Design the hub that fastens a plastic gear to the end of its shaft. A printer has four of them, so we need 1,600 a year. The gears are acetal, 5 mm wide, with a plain 10 mm bore. The shafts are 5.96 to 6.00 mm, with a flat 2.5 mm from the axis along the last 7 mm. The shaft's end lies 11 mm from the gear's inner face. The largest torque is 0.63 N m, in both directions. A gear must come off its shaft for service without being damaged.

Under 0.63 N m in both directions a set screw straight into a plastic gear could creep loose, so the gear gets a metal centre. Free-cutting brass turns quickly at 1,600 a year and takes a clean thread.

The seat is 10.06 mm across and 5 long, knurled, and pressed into the gear's bore. At 0.63 N m the force at its surface is 630/5 = 126 N, spread over 157 mm², or 0.8 MPa in the acetal.

Beyond the gear the hub steps up to 18 mm for the remaining 6 mm of shaft. The step stops the gear, and its wall of 6 mm gives a 6 mm long M3 set screw 5.5 mm of thread. The screw bears on the flat and ends 0.5 under the surface. The bore is 6.02, so the hub slides off every one of the shafts.

The part in build123d (millimetres):

```python
"""Gear hub."""

import math
from collections import namedtuple
from build123d import *

T = 1.5  # frame and base
BUSH_HOLE, BUSH_FLANGE = 8, 1
ROLLER_D = 16
TYRE_W = 18
ROLLER_SPIGOT = 10
ROLLER_COLLAR_D = 14
ROLLER_COLLAR_L = 6
PINCH_W = 16
BELT_ROLLER_D, BELT_ROLLER_W, BELT_D, BELT_SPREAD = 20, 25, 3, 15
SUPPLY, TAKE_UP = (175, 146), (73, 131)
CORE_X, CORE_D, CORE_BORE, HUB_GRIP, HUB_TRAVEL = (-32, 12), 30, 23, 3, 15
HUB_D = CORE_D + 4
HUB_BACK = -35
HUB_SEAT = -59
HOLDER_L = 16
HUB_FOOT = HUB_SEAT + HUB_TRAVEL
DRIVE_SPIGOT, DRIVE_FLANGE, FELT_T = 3, 6, 1
FELTS, DRIVE_HUB_D = {SUPPLY: (10.5, 16), TAKE_UP: (32, 42)}, {SUPPLY: HUB_D, TAKE_UP: 42}  # the felts' bore and outside
CLUTCH_JOURNAL, CLUTCH_FLANGE, CLUTCH_BOSS, CLUTCH_TAIL, CLUTCH_GROOVE, CLUTCH_CLIP_T = 10, 2.5, 8.5, 3.2, 8, 1
ARBOR_D = 14
ARBOR_L = 12.2
ARBOR_FLANGE_D, ARBOR_FLANGE_T = 22, 1.5
CAM_D = 20
CAM_W = 10
SHAFT_D = 5.96
CLIP_GROOVE = 4
CLIP_SLOT = 0.8
END_PLAY = 0.1
FRAME_PLAY = 0.4  # at each end of what spans the frame, for the scatter of its folded width
MODULE = 0.5
PINION = 20
WHEEL = 60
FEED_WHEEL = 90
GEAR_W, GEAR_HUB_D, GEAR_HUB_L, PINION_W = 5, 18, 6, 6.5
INNER_PLANE = 2
GEAR_PLANE = 7.5
SPIGOT_D = 8
GEAR_BORE = 10
SPIGOT_L = 5
STUD_D = 4.96
PRESS = 0.06
GLUE_PLAY = 0.03
LOCATOR_D = 8
LOCATOR_L = T - 0.2
MOTOR_POST_L = 25
STEPPER_FLAT = 2
CAN_SHAFT = 2
GT2_PULLEY_L = 16
PULLEY_SHIM = (6, 12, 1)
PULLEY_STOP = BUSH_FLANGE + FRAME_PLAY
GT2_PLANES = (PULLEY_STOP + PULLEY_SHIM[2], PULLEY_STOP + PULLEY_SHIM[2] + GT2_PULLEY_L)
TENSION_D = 13
TENSION_L = 24
TENSION_FOOT = 1.5
TENSION_W = 10
TAIL = 2.5


def rounded(points):
    """The edges along points (u, v) or (u, v, corner radius); the first and last stay sharp."""
    corners, edges = [Vector(*p[:2]) for p in points], []
    last = corners[0]
    for before, here, after, point in zip(corners, corners[1:], corners[2:], points[1:]):
        back, on = (before - here).normalized(), (after - here).normalized()
        radius, half = point[2] if len(point) > 2 else 0, math.radians(back.get_angle(on)) / 2
        start, end = [here + way * radius / math.tan(half) for way in (back, on)]
        if (start - last).length > 1e-6:
            edges.append(Edge.make_line(last, start))
        if radius:
            edges.append(Edge.make_three_point_arc(start, here + (back + on).normalized() * radius * (1 / math.sin(half) - 1), end))
        last = end
    return edges + ([Edge.make_line(last, corners[-1])] if (corners[-1] - last).length > 1e-6 else [])


def laid(plane, edges):
    face = Face(Wire(edges))
    return plane.from_local_coords(face if face.normal_at().Z > 0 else -face)


def outline(plane, *points):
    """A sketch through points (u, v) or (u, v, corner radius)."""
    middle = [(a + b) / 2 for a, b in zip(points[0][:2], points[-1][:2])]
    return laid(plane, rounded([middle, *points, middle]))


def window(plane, u0, u1, v0, v1, r=0):
    return outline(plane, (u0, v0, r), (u1, v0, r), (u1, v1, r), (u0, v1, r))


Turned = namedtuple("Turned", "outside bore grooves", defaults=(0, ()))


def stepped(*steps, edge=0.3):
    """Steps of (diameter, length), with the outer corners chamfered."""
    points, z, sizes = [], 0, [0, *[d for d, _ in steps], 0]
    for (d, length), before, after in zip(steps, sizes, sizes[2:]):
        points += [(d / 2 - edge, z), (d / 2, z + edge)] if d > before and edge else [(d / 2, z)]
        z += length
        points += [(d / 2, z - edge), (d / 2 - edge, z)] if d > after and edge else [(d / 2, z)]
    return points


def gear_d(teeth):
    return MODULE * (teeth + 2)


def stud(plane):
    journal = SPIGOT_L + PINION_W + END_PLAY
    groove = LOCATOR_L + plane + journal
    return Turned(stepped((STUD_D, LOCATOR_L), (LOCATOR_D, plane), (STUD_D, journal + TAIL)), 0, [(groove, groove + CLIP_SLOT, CLIP_GROOVE / 2)])


def belt_groove(z, cord, pitch):
    return z - cord / 2 - 0.075, z + cord / 2 + 0.075, (pitch - cord) / 2


def drive_hub_sizes(spool):
    return Turned(stepped((CORE_BORE - 0.2, DRIVE_SPIGOT), (DRIVE_HUB_D[spool], DRIVE_FLANGE), edge=0.5), CLUTCH_JOURNAL + 0.1)


def clutch_hub_sizes(spool):
    steps = [(FELTS[spool][1], CLUTCH_FLANGE), (GEAR_HUB_D, CLUTCH_BOSS)] if FELTS[spool][1] > GEAR_HUB_D else [(GEAR_HUB_D, CLUTCH_FLANGE + CLUTCH_BOSS)]
    return Turned(stepped((CLUTCH_JOURNAL, CLUTCH_FACE), *steps), HUB_BORE, [(CLUTCH_CLIP - 0.05, CLUTCH_CLIP + CLUTCH_CLIP_T, CLUTCH_GROOVE / 2)])


HUB_BORE = 6.02
TENSION_GROOVE = TENSION_FOOT + TENSION_L + END_PLAY
CLUTCH_FACE = CLUTCH_TAIL + DRIVE_SPIGOT + DRIVE_FLANGE + FELT_T
CLUTCH_CLIP = CLUTCH_TAIL - 2 * END_PLAY - CLUTCH_CLIP_T
TURNED = {
    "Drive gear": Turned(stepped((gear_d(WHEEL), GEAR_W), edge=0), GEAR_BORE),
    "Feed gear": Turned(stepped((gear_d(FEED_WHEEL), GEAR_W), edge=0), GEAR_BORE),
    "Gear hub": Turned(stepped((GEAR_BORE + PRESS, GEAR_W), (GEAR_HUB_D, GEAR_HUB_L)), HUB_BORE),
    "Idler gear": Turned(stepped((gear_d(WHEEL), GEAR_W), edge=0), SPIGOT_D),
    "Motor pinion": Turned(stepped((gear_d(PINION), PINION_W), edge=0), 2 * STEPPER_FLAT),
    "Idler pinion": Turned(stepped((SPIGOT_D + PRESS, SPIGOT_L), (gear_d(PINION), PINION_W), edge=0), 5),
    "Belt pinion": Turned(stepped((gear_d(PINION), PINION_W), edge=0), CAN_SHAFT + GLUE_PLAY),
    "Short stud": stud(INNER_PLANE),
    "Long stud": stud(GEAR_PLANE),
    "Motor post": Turned(stepped((STUD_D, LOCATOR_L), (LOCATOR_D, MOTOR_POST_L - T), (STUD_D, LOCATOR_L))),
    "Belt roller": Turned(stepped((BELT_ROLLER_D, BELT_ROLLER_W)), HUB_BORE, [belt_groove((BELT_ROLLER_W + a * BELT_SPREAD) / 2, BELT_D, BELT_ROLLER_D) for a in (-1, 1)]),
    "Pinch roller": Turned(stepped((ROLLER_D, PINCH_W)), 6.1),
    "Hub holder": Turned(stepped((HUB_D, 3), (18, HOLDER_L - 3)), 6.1),
    "Sprung hub": Turned(stepped((11, HUB_BACK - HUB_FOOT), (HUB_D, CORE_X[0] - HUB_BACK + HUB_GRIP)), 5.97),
    "Drive hub": drive_hub_sizes(SUPPLY),
    "Take up drive hub": drive_hub_sizes(TAKE_UP),
    "Clutch hub": clutch_hub_sizes(SUPPLY),
    "Take up clutch hub": clutch_hub_sizes(TAKE_UP),
    "Hinge bush": Turned(stepped((BUSH_HOLE + PRESS, T + BUSH_FLANGE), (ARBOR_D, ARBOR_L), (ARBOR_FLANGE_D, ARBOR_FLANGE_T)), 6.1),  # pressed in, it closes to 6.04
    "Roller hub": Turned(stepped((ROLLER_SPIGOT, TYRE_W), (ROLLER_COLLAR_D, ROLLER_COLLAR_L)), HUB_BORE),
    "Pulley spacer": Turned(stepped((PULLEY_SHIM[1], GT2_PLANES[1] - PULLEY_STOP)), 6.1),
    "Tension stud": Turned(stepped((TENSION_W - 1, TENSION_FOOT), (SHAFT_D, TENSION_L + END_PLAY + TAIL)), 0, [(TENSION_GROOVE, TENSION_GROOVE + CLIP_SLOT, CLIP_GROOVE / 2)]),
    "Tension roller": Turned(stepped((TENSION_D, TENSION_L)), 6.1),
    "Cam": Turned(stepped((CAM_D, CAM_W))),
}


def section(turned):
    r = turned.bore / 2
    return outline(Plane.XZ, (r, 0), *turned.outside, (r, turned.outside[-1][1]))


def cut_grooves(grooves):
    for start, end, floor in grooves:
        revolve(window(Plane.XZ, floor, 30, start, end), Axis.Z, mode=Mode.SUBTRACT)


def plain(name):
    with BuildPart() as piece:
        revolve(section(TURNED[name]), Axis.Z)
        cut_grooves(TURNED[name].grooves)
    return piece.part


def radial(z, d, length, start=0):
    with Locations(Plane((start, 0, z), z_dir=(1, 0, 0))):
        Cylinder(d / 2, length, align=(Align.CENTER, Align.CENTER, Align.MIN), mode=Mode.SUBTRACT)


with BuildPart() as hub:
    add(plain("Gear hub"))
    radial(GEAR_W + GEAR_HUB_L / 2, 3, GEAR_HUB_D)

result = hub.part
```
